- Shows on the front of a servo drive which motor it is set up for, so that an electrician pairs the right units.
- Goes on a flat, smooth plastic strip 16 mm wide. Measured from the drive's lower end, the strip is free from 25 mm, where a display door ends, to 109 mm.
- Must be legible at arm's length: one line of about nine characters.
- Cabinet air up to 40 °C, and the odd wipe with a damp or oily cloth.
- Applied by hand at the end of assembly.
- 20,000 a year, in several printings.

One line of nine characters sets the size. At 30 x 10 mm each character gets about 3 mm of width and the line has a margin all round, while the sticker still leaves 6 mm of the 16 mm strip free for placing it by hand.

I choose polyester film, because paper would soak up oil and tear when wiped. It is 0.2 mm thick, stiff enough to peel from its backing and lay down straight. The corners have a 2 mm radius, since a sharp corner is the first to catch a cloth and lift.

A steel-rule die cuts the printed, self-adhesive film. The outline stays the same for every motor type, so only the print changes.

CAD program (FreeCAD, mm):

```python
"""Model sticker."""

import FreeCAD as App
import Part
from FreeCAD import Vector

FILM = 0.2
STICKER = (30, 10)

label = Part.makeBox(STICKER[0], STICKER[1], FILM, Vector(-STICKER[0] / 2, -STICKER[1] / 2, 0))
corners = [e for e in label.Edges if e.BoundBox.ZLength > FILM / 2]
label = label.makeFillet(2, corners)

result = label
Part.show(result)
```
